Middle length of a small aircraft's body, between nose cowl and tail fairing. Datum: x aft from the spinner's tip, y from the centre line, z up from the thrust line.

- It runs from x = 86 to 463 mm in a given outer form, at most 168 mm wide, and sits on the wing and on a 3 mm deck with its top at z = −19.
- 4 mm frames stand at x = 84 to 88 and 431 to 435.
- A hatch closes the top from x = 104 to 418 mm, above z = 30. It lies on a foam gasket and is held by two M3 screws at x = 113 and 404.
- A battery of 168 x 72 x 56 mm enters from above and stands from x = 126. It must not slide forward. The 42 mm motor leaves the same way.
- The tail fairing's lip slides in at the rear and is held by three M3 screws at x = 457.
- A launch hook, 22 x 6 mm at its seat, hangs from two M3 screws at x = 127 and 136, z = −44, and pulls with 220 N, mostly forward.
- An antenna socket with a 6.35 mm thread sits at x = 114, y = 25, z = −42, its lower end leaning 6 degrees forward.
- Leg brackets pass out through both sides at x = 423 to 431, z = 11 to 31.
- Two 1.5 mm cords enter the belly at x = 132, y = 24 and x = 158, y = 16.
- 60 a year.

A doubly curved shell with this many seats would need a mould and a dozen bonded fittings. At 60 a year I sinter it in PA12 as one piece, with a wall of 1.5 mm.

Thickened hoops locate the two frames, and a flange along the sides gives glue area on wing and deck. The top is open from x = 104 to 418 mm, with a sill round it for a gasket. The clear opening is 272 mm long and some 79 mm wide at its narrow front end, so the 72 mm battery passes.

Two blocks at x = 118 to 126 stop the battery. They stand 48 mm apart, so the 42 mm motor comes out between them.

The hook's pull enters a thin floor. I put a pad there, 4 mm thick over the seat, recess the hook into it, and add a 2 mm cross rib at each end to spread the 220 N. At the rear a collar takes the fairing's lip, with three sunk screw seats.

The model, in FreeCAD:

```python
"""Mid body."""

import math

import FreeCAD as App
import Part
from FreeCAD import Vector

GLUE = 0.05
PLY = 3
FRAME_T = 4
SKIN = 0.6
EDGE_T = 2 * SKIN - 0.04  # every trailing edge is closed: the skin's two ends are pressed together, on a bead of adhesive 6 wide
ROOT_CHORD = 328
SPAR_ROOT_X, SPAR_Z, SPAR_SEAT = 266, -44, (0.3, 0.0125)  # the seat in parts of the chord
APEX = (1.02, -0.006)
AEROFOIL = [APEX, (0.635, -0.051), (0.22, -0.051), (0.1, -0.046), (0.034, -0.036), (-0.028, 0.007),
            (0.038, 0.053), (0.12, 0.074), (0.27, 0.08), (0.43, 0.066), (0.635, 0.024), APEX]
AEROFOIL_RADII = [80, 500, 200, 16, 11, 28, 140, 330, 330, -150]  # the nose is as tight as plywood bends
WELL_X = 186
WALL = 1.5
BODY_ROWS = [(38, 24, 24, -24, 0, 2, 2), (80, 43, 41, -37, -6, 2.2, 2.4), (120, 60, 52, -45, -16, 2.3, 3),
             (168, 73, 62, -51, -26, 2.4, 3.6), (230, 81, 71, -56, -30, 2.4, 4), (320, 84, 76, -58, -30, 2.4, 4.4),
             (430, 83, 70, -58, -30, 2.4, 5), (496, 81, 60, -58, -30, 2.4, 5), (580, 79, 46, -59, -30, 2.4, 4.4),
             (680, 78, 30, -60, -30, 2.5, 3.8), (760, 76, 16, -57, -28, 2.6, 3.4), (806, 74, 5, -52, -26, 2.8, 3),
             (830, 68, -11, -41, -26, 3, 3)]
NOSE_X, TAIL_X = BODY_ROWS[0][0], BODY_ROWS[-1][0]
COWL_SEAM, TAIL_SEAM, TAIL_LAP, COLLAR = 86, 463, 12, 3
FRAME_INSET = 2.4
HATCH_X, HATCH_Z, HATCH_GAP, SILL_W, SILL_T = (104, 418), 30, 0.3, 9, 2
OPENING_X = (122, 394)
HATCH_SCREW_X = (113, 404)
GASKET_GAP = 2
HATCH_BOSS = 8.8
DECK_Z, DECK_PLAN = -22, [(170, 62), (200, 69), (260, 73), (500, 73), (530, 64), (630, 64), (690, 26)]
LEDGE_X, LEDGE_Y, LEDGE_T = (200, 300), 66, 1.5  # where the body is bonded onto the deck
DECK_TOP = DECK_Z + PLY
ANTENNA_AT = (114, 25, -42)
ANTENNA_LEAN = 6
ANTENNA_SEAT = 4
HOOK_X = 118
HOOK_Z = -44
HOOK_T = 6
HOOK_PAD = 4
HOOK_SCREWS = (9, 18)
HOOK_SEAT_L = 22
CORD_HOLE = 2.5
CORD_STARTS = [(132, 24), (158, 16)]
LEG_T = 8
LEG_SPLAY = 27
FRONT_PIVOT, REAR_PIVOT = (80, 54, 22), (427, 85, 18)
SOCKET_T, SOCKET_REACH, SOCKET_CHIN = 8, 13, 7
BATTERY_X = 126
BATTERY_STOP_L, BATTERY_STOP_Y, BATTERY_STOP_Z = 8, 24, (4, 16)


def sin(degrees):
    return math.sin(math.radians(degrees))


def cos(degrees):
    return math.cos(math.radians(degrees))


def block(xs, ys, zs):
    """A box between two values on each axis."""
    (x0, x1), (y0, y1), (z0, z1) = sorted(xs), sorted(ys), sorted(zs)
    return Part.makeBox(x1 - x0, y1 - y0, z1 - z0, Vector(x0, y0, z0))


def peg(diameter, z0, z1, place=App.Placement()):
    """A cylinder along the z axis of a place."""
    return Part.makeCylinder(diameter / 2, z1 - z0, Vector(0, 0, z0)).transformed(place.toMatrix())


def at(x, y=0):
    return App.Placement(Vector(x, y, 0), App.Rotation())


def facing(origin, z_dir):
    return App.Placement(Vector(*origin), App.Rotation(Vector(0, 0, 1), Vector(*z_dir)))


def inset_corners(corners, inset):
    """The corners of a clockwise chain in x and z after each side has moved inward."""
    points = [Vector(x, 0, z) for x, z in corners]
    normals = [(b - a).normalize().cross(Vector(0, -1, 0)) for a, b in zip(points, points[1:])]
    moved = [points[0] + normals[0] * inset]
    for point, m, n in zip(points[1:], normals, normals[1:]):
        moved.append(point + (m + n) * (inset / (1 + m.dot(n))))
    return moved + [points[-1] + normals[-1] * inset]


def rounded_chain(corners, radii, inset=0):
    """Lines and tangent arcs through corners; a hollow corner's radius is negative."""
    points = inset_corners(corners, inset)
    edges, start = [], points[0]
    for before, corner, after, radius in zip(points, points[1:], points[2:], radii):
        way_in, way_out = (corner - before).normalize(), (after - corner).normalize()
        half_turn = way_in.getAngle(way_out) / 2
        reach = abs(radius - inset) * math.tan(half_turn)
        arc_start, arc_end = corner - way_in * reach, corner + way_out * reach
        middle = (arc_start + arc_end) * 0.5
        crown = middle + (corner - middle) * (math.cos(half_turn) / (1 + math.cos(half_turn)))
        edges.append(Part.makeLine(start, arc_start))
        edges.append(Part.Arc(arc_start, crown, arc_end).toShape())
        start = arc_end
    return edges + [Part.makeLine(start, points[-1]), Part.makeLine(points[-1], points[0])]


def profile(corners, radii, inset=0):
    return Part.Face(Part.Wire(rounded_chain(corners, radii, inset)))


def arcs_through(points):
    return [Part.Arc(*points[k:k + 3]).toShape() for k in range(0, len(points) - 2, 2)]


def mean_line(u):
    """The height halfway between the section's two faces."""
    heights = [v0 + (v1 - v0) * (u - u0) / (u1 - u0) for (u0, v0), (u1, v1) in zip(AEROFOIL, AEROFOIL[1:]) if min(u0, u1) <= u < max(u0, u1)]
    return sum(heights) / 2


def wing_point(u, v):
    """A point of the root section as x and z."""
    return SPAR_ROOT_X + (u - SPAR_SEAT[0]) * ROOT_CHORD, SPAR_Z + (v - SPAR_SEAT[1]) * ROOT_CHORD


LOW_SLOPE, TOP_SLOPE = ((APEX[1] - v) / (APEX[0] - u) for u, v in (AEROFOIL[1], AEROFOIL[-2]))


def wing_corners():
    """The section's corners as x and z, cut square where its rear wedge is that deep."""
    ahead = EDGE_T / (LOW_SLOPE - TOP_SLOPE) / ROOT_CHORD
    low, top = ((APEX[0] - ahead, APEX[1] - slope * ahead) for slope in (LOW_SLOPE, TOP_SLOPE))
    return [wing_point(u, v) for u, v in (low, *AEROFOIL[1:-1], top)]


def wing_section(inset=0):
    return profile(wing_corners(), AEROFOIL_RADII, inset)


def spanwise(face):
    """A face in x and z, extruded right through the body."""
    return face.translated(Vector(0, -100, 0)).extrude(Vector(0, 200, 0))


LEADING_X, (TRAILING_X, TRAILING_Z) = wing_section().BoundBox.XMin, wing_corners()[-1]


def body_row(x):
    """The body's sizes at x, on curves through the rows that never overshoot them."""
    rates = [[(v - u) / (b[0] - a[0]) for u, v in zip(a, b)] for a, b in zip(BODY_ROWS, BODY_ROWS[1:])]
    slopes = [rates[0], *([2 * p * q / (p + q) if p * q > 0 else 0 for p, q in zip(a, b)] for a, b in zip(rates, rates[1:])), rates[-1]]
    k = min(max(sum(row[0] <= x for row in BODY_ROWS) - 1, 0), len(rates) - 1)
    h = BODY_ROWS[k + 1][0] - BODY_ROWS[k][0]
    t = (x - BODY_ROWS[k][0]) / h
    return [(1 + 2 * t) * (1 - t) ** 2 * a + t * (1 - t) ** 2 * h * p + t * t * (3 - 2 * t) * b + t * t * (t - 1) * h * q
            for a, b, p, q in zip(BODY_ROWS[k], BODY_ROWS[k + 1], slopes[k], slopes[k + 1])][1:]


def half_width(x, z):
    width, top, _, mid, full, _ = body_row(x)
    return width * (1 - ((z - mid) / (top - mid)) ** full) ** (1 / full)


def body_points(x, inset=0, wall=0, count=32):
    """Points round the section at x, as y and z. inset is measured in the section, wall square to the skin."""
    width, top, bottom, mid, full_above, full_below = body_row(x)
    less = [inset + wall * math.hypot(1, b - a) for a, b in zip(body_row(x - 0.5), body_row(x + 0.5))]
    points = []
    for k in range(count):
        c, s = cos(360 * k / count), sin(360 * k / count)
        height, full = (top - mid - less[1], full_above) if s >= 0 else (mid - bottom - less[2], full_below)
        reach = (abs(c) ** full + abs(s) ** full) ** (-1 / full)
        points.append(((width - less[0]) * reach * c, mid + height * reach * s))
    return points


def body_solid(wall=0):
    stations = [*range(NOSE_X, TAIL_X - 40, 24), TAIL_X - 30, TAIL_X - 17, TAIL_X - 7, TAIL_X - wall]
    wires = []
    for x in stations:
        ring = [Vector(x, y, z) for y, z in body_points(x, wall=wall)]
        curve = Part.BSplineCurve()
        curve.interpolate(Points=ring, PeriodicFlag=True, Parameters=[float(k) for k in range(len(ring) + 1)])
        wires.append(Part.Wire([curve.toShape()]))
    return Part.makeLoft(wires, True, False, False, 8)


def hoop_bar(x, inset, x0, x1):
    """The section at x, drawn in arcs and extruded from x0 to x1."""
    points = [Vector(x0, y, z) for y, z in body_points(x, inset)]
    return Part.Face(Part.Wire(arcs_through(points + points[:1]))).extrude(Vector(x1 - x0, 0, 0))


def sill_plan(xs, inset):
    """The body's plan at the hatch's height, between two stations."""
    side = [Vector(x, half_width(x, HATCH_Z) - inset, 0) for x in (xs[0] + (xs[1] - xs[0]) * k / 8 for k in range(9))]
    other = [Vector(p.x, -p.y, 0) for p in side[::-1]]
    return Part.Face(Part.Wire([*arcs_through(other), Part.makeLine(other[-1], side[0]),
                                *arcs_through(side), Part.makeLine(side[-1], other[0])]))


def across(xs, zs=(-100, 100)):
    """A slab right through the body."""
    return block(xs, (-100, 100), zs)


FRONT_FRAME_X, REAR_FRAME_X = FRONT_PIVOT[0] + SOCKET_T / 2, REAR_PIVOT[0] + SOCKET_T / 2
FLANGE_Z = HATCH_Z + HATCH_GAP
SILL_Z = FLANGE_Z - GASKET_GAP
ANTENNA = App.Placement(Vector(*ANTENNA_AT), App.Rotation(Vector(0, 1, 0), ANTENNA_LEAN))
TAIL_SCREW_X = TAIL_SEAM - TAIL_LAP / 2
TAIL_SCREW_Z = -2
TAIL_SCREWS = [facing((TAIL_SCREW_X, 0, body_row(TAIL_SEAM)[1] - 1.2), (0, 0, 1)),
               *(facing((TAIL_SCREW_X, side * (half_width(TAIL_SEAM, TAIL_SCREW_Z) - 1.2), TAIL_SCREW_Z), (0, side, 0)) for side in (1, -1))]


def body_fittings():
    """The seats, sills and bosses that stand on the skin's inside."""
    # the flange that is bonded onto the wing, outside the deck's plan
    plan = [Vector(x, -y - 1, -100) for x, y in DECK_PLAN] + [Vector(x, y + 1, -100) for x, y in DECK_PLAN[::-1]]
    deck = Part.Face(Part.makePolygon(plan + plan[:1])).extrude(Vector(0, 0, 200))
    foot = spanwise(wing_section(-GLUE - LEDGE_T))
    foot = foot.common(across((WELL_X - 6, TAIL_SEAM - TAIL_LAP)))
    foot = foot.cut(across((REAR_FRAME_X - SOCKET_T - 1, REAR_FRAME_X + FRAME_T + 1)))
    foot = foot.cut(deck)

    fittings = []
    for x0, x1, x, inset in ((FRONT_FRAME_X, FRONT_FRAME_X + FRAME_T, FRONT_FRAME_X, FRAME_INSET),
                             (FRONT_FRAME_X + FRAME_T, FRONT_FRAME_X + FRAME_T + 1.5, FRONT_FRAME_X, FRAME_INSET + 1.5),
                             (REAR_FRAME_X, REAR_FRAME_X + FRAME_T, REAR_FRAME_X + FRAME_T, FRAME_INSET),
                             (TAIL_SEAM - TAIL_LAP - 1, TAIL_SEAM + 1, TAIL_SEAM, COLLAR)):
        fittings.append(across((x0, x1)).cut(hoop_bar(x, inset, x0 - 1, x1 + 1)))
    opening = sill_plan(OPENING_X, SILL_W).extrude(Vector(0, 0, 100))
    fittings.append(across(HATCH_X, (SILL_Z - SILL_T, SILL_Z)).cut(opening))
    fittings += [across((x - WALL - HATCH_GAP, x + WALL + HATCH_GAP), (SILL_Z - SILL_T, 100)) for x in HATCH_X]
    fittings += [peg(HATCH_BOSS, SILL_Z - 6, SILL_Z, at(x)) for x in HATCH_SCREW_X]
    # The battery's end stops leave a way between them, by which the motor can be changed through the hatch
    fittings += [block((BATTERY_X - BATTERY_STOP_L, BATTERY_X), (side * BATTERY_STOP_Y, side * 100), BATTERY_STOP_Z) for side in (1, -1)]
    fittings += [block(LEDGE_X, (side * LEDGE_Y, side * 100), (DECK_TOP, DECK_TOP + LEDGE_T)) for side in (1, -1)]
    fittings.append(peg(13, -20, ANTENNA_SEAT, ANTENNA))
    fittings.append(block((HOOK_X - 3, HOOK_X + HOOK_SEAT_L + 3), (-HOOK_T, HOOK_T), (-100, HOOK_Z + HOOK_PAD)))
    fittings += [across((x, x + 2), (-100, HOOK_Z + 9)) for x in (HOOK_X - 3, HOOK_X + HOOK_SEAT_L + 1)]  # floor ribs that spread the launch's pull
    return foot.multiFuse(fittings).removeSplitter()


def saddle():
    """The wing's room in the body, and all that is below it."""
    corners = [Vector(LEADING_X - 0.1, 0, -100), Vector(TRAILING_X + 0.2, 0, -100), Vector(TRAILING_X + 0.2, 0, TRAILING_Z - 0.2),
               Vector(LEADING_X - 0.1, 0, wing_point(0, mean_line(0))[1])]
    below = Part.Face(Part.makePolygon(corners + corners[:1]))
    return [spanwise(wing_section(-GLUE / 2)), spanwise(below)]


def socket_slots(pivot, xs):
    jaw = SOCKET_REACH * cos(LEG_SPLAY) + LEG_T / 2 * sin(LEG_SPLAY)
    return [block(xs, (side * (pivot[1] - 32), side * 100), (pivot[2] - SOCKET_CHIN - 0.3, pivot[2] + jaw + 0.3)) for side in (1, -1)]


part = body_solid().common(across((COWL_SEAM, TAIL_SEAM)))
part = part.cut(body_solid(WALL).cut(body_fittings()))
for tool in saddle():
    part = part.cut(tool)
part = part.cut(across(HATCH_X, (HATCH_Z, 100)))
part = part.fuse([peg(7.6, SILL_Z, FLANGE_Z, at(x)) for x in HATCH_SCREW_X])
part = part.cut([peg(4, FLANGE_Z - 5.5, FLANGE_Z, at(x)) for x in HATCH_SCREW_X])
part = part.cut(socket_slots(REAR_PIVOT, (REAR_FRAME_X - SOCKET_T - 0.3, REAR_FRAME_X)))
part = part.cut([peg(6.6, -10, 10, ANTENNA), peg(11, -10, 0, ANTENNA), peg(11, ANTENNA_SEAT, 15, ANTENNA)])  # SMA bulkhead hole
part = part.cut([peg(CORD_HOLE, -100, HOOK_Z, at(*start)) for start in CORD_STARTS])
part = part.cut(block((HOOK_X - 0.2, HOOK_X + HOOK_SEAT_L + 0.2), (-HOOK_T / 2 - 0.2, HOOK_T / 2 + 0.2), (-100, HOOK_Z)))
part = part.cut([peg(3.4, HOOK_Z, HOOK_Z + HOOK_PAD, at(HOOK_X + x)) for x in HOOK_SCREWS])
part = part.cut([peg(d, z, 10, place) for place in TAIL_SCREWS for d, z in ((3.4, -6), (6.6, 0))])

result = part
Part.show(result)
```
